A channel 17 mm wide runs right across the top of a regulator's black setting knob, and this strip fills it to hide the screw that retains the knob; it must come off again, because the knob is removed for panel mounting. From the channel's floor on the knob's axis, the knob is 51.2 mm in diameter and widens upward by 0.6° a side, its rim, rounded 0.6 mm, is at 12.5 mm and its domed top at 15.5 mm, and the strip should finish flush with all of these. Each channel wall has a V rib near both ends, 0.6 mm high, 3 mm above the floor and starting 21.4 mm from the axis, while in the middle a 12 mm washer and an 8 mm screw head reach up to 8.6 mm; 60,000 a year are used by hand at 5 to 50 °C.

Flush with the knob yet removable means a snap fit with no visible fastener. Acetal springs back after repeated snapping, and injection moulding forms the dome, ends and notches together.

The outside repeats the knob's barrel and dome, cut to 16.8 mm so that it drops into the 17 mm channel. Underneath it is hollow, 13 mm wide, which clears the 12 mm washer and leaves more than 4 mm over the screw head.

Four V notches, 0.7 mm deep, take the channel's ribs. They start 21.2 mm from the axis, which gives 0.2 mm of play at each end; if they started at 21.4 mm, just where the ribs do, a strip moulded slightly long would catch on the ribs' ends and not snap home. On the way in each rib overlaps the strip's side by about 0.5 mm. The hollow runs out to end walls only 1.6 mm thick, and these bow to let the ribs pass; a solid strip could not give way. The notches' flanks slope at 45° both ways, so the ribs let go as they took hold. But a plain strip would give nothing to lift it by: its top and ends are flush with the knob and its underside rests on the channel's floor. So one end wall has a slot at its lower edge, 5 mm wide and 1 mm high and right through into the hollow, where a small screwdriver can lever the strip up. The top is 2.3 mm thick and the sides are 1.9 mm.

CAD program (CadQuery, mm):

```python
"""Knob strip."""

from math import atan2, cos, radians, sin, tan
import cadquery as cq

DRAFT = 0.6
PLAY = 0.2
WIDTH = 62
KNOB_Z = 104
KNOB_R = 24.9
KNOB_H = 78.5
KNOB_DOME = 3
KNOB_WALL = 2.3
STRIP_W, STRIP_Z, STRIP_WALL, VEE_Z, VEE = 17, 170, 1.6, 3, 0.8
PRY_W, PRY_H = 5, 1  # slot for a small screwdriver


def lean(length, angle=DRAFT):
    return length * tan(radians(angle))


def tapered(width, height, depth, draft=DRAFT):
    """A drafted rectangular pad that stands on a plane."""
    return cq.Workplane("XY").rect(width, height).extrude(depth, taper=draft)


def knob_form(inset=0, flare=DRAFT):
    """The knob's barrel and dome, less an inset."""
    rim, height = KNOB_R - inset + lean(KNOB_H, flare), KNOB_H - inset
    dome_r = (rim**2 + KNOB_DOME**2) / (2 * KNOB_DOME)
    half = atan2(KNOB_DOME, rim)
    middle = (dome_r * sin(half), height + KNOB_DOME - dome_r * (1 - cos(half)))
    return (
        cq.Workplane("XZ")
        .moveTo(0, 0)
        .lineTo(KNOB_R - inset, 0)
        .lineTo(rim, height)
        .threePointArc(middle, (0, height + KNOB_DOME))
        .close()
        .revolve(360, (0, 0, 0), (0, 1, 0))
    )


def vees(size, play=0):
    """The V ribs at both ends of the knob's channel, or with play the notches in the strip that take them."""
    return (
        cq.Workplane("XZ", origin=(0, -(KNOB_R - 3.5 - play), VEE_Z))
        .rarray(STRIP_W + 1, 1, 2, 1)
        .polygon(4, 2 * (size + 0.5))
        .extrude(5)
        .mirror("XZ", (0, 0, 0), union=True)
    )


def strip_hollow():
    """Room for the knob's screw; it leaves thin ends, which bow as they pass the V ribs."""
    end = KNOB_R + lean(STRIP_Z - KNOB_Z) - STRIP_WALL
    return (
        cq.Workplane(obj=cq.Solid.makeCone(end, end - lean(20, 1), 20))
        .intersect(tapered(STRIP_W - 2 * STRIP_WALL - 0.8, WIDTH, 20))
        .intersect(knob_form(KNOB_WALL, 2).translate((0, 0, KNOB_Z - STRIP_Z)))
    )


strip = (
    knob_form()
    .edges(cq.selectors.NearestToPointSelector((0, 0, KNOB_H)))
    .fillet(0.6)
    .translate((0, 0, KNOB_Z - STRIP_Z))
    .intersect(tapered(STRIP_W - PLAY, WIDTH, 20, 0.5))
    .cut(strip_hollow())
    .cut(vees(VEE, PLAY))
    .cut(tapered(PRY_W, 5, PRY_H).translate((0, KNOB_R, 0)))  # through one end wall
)

result = strip
```
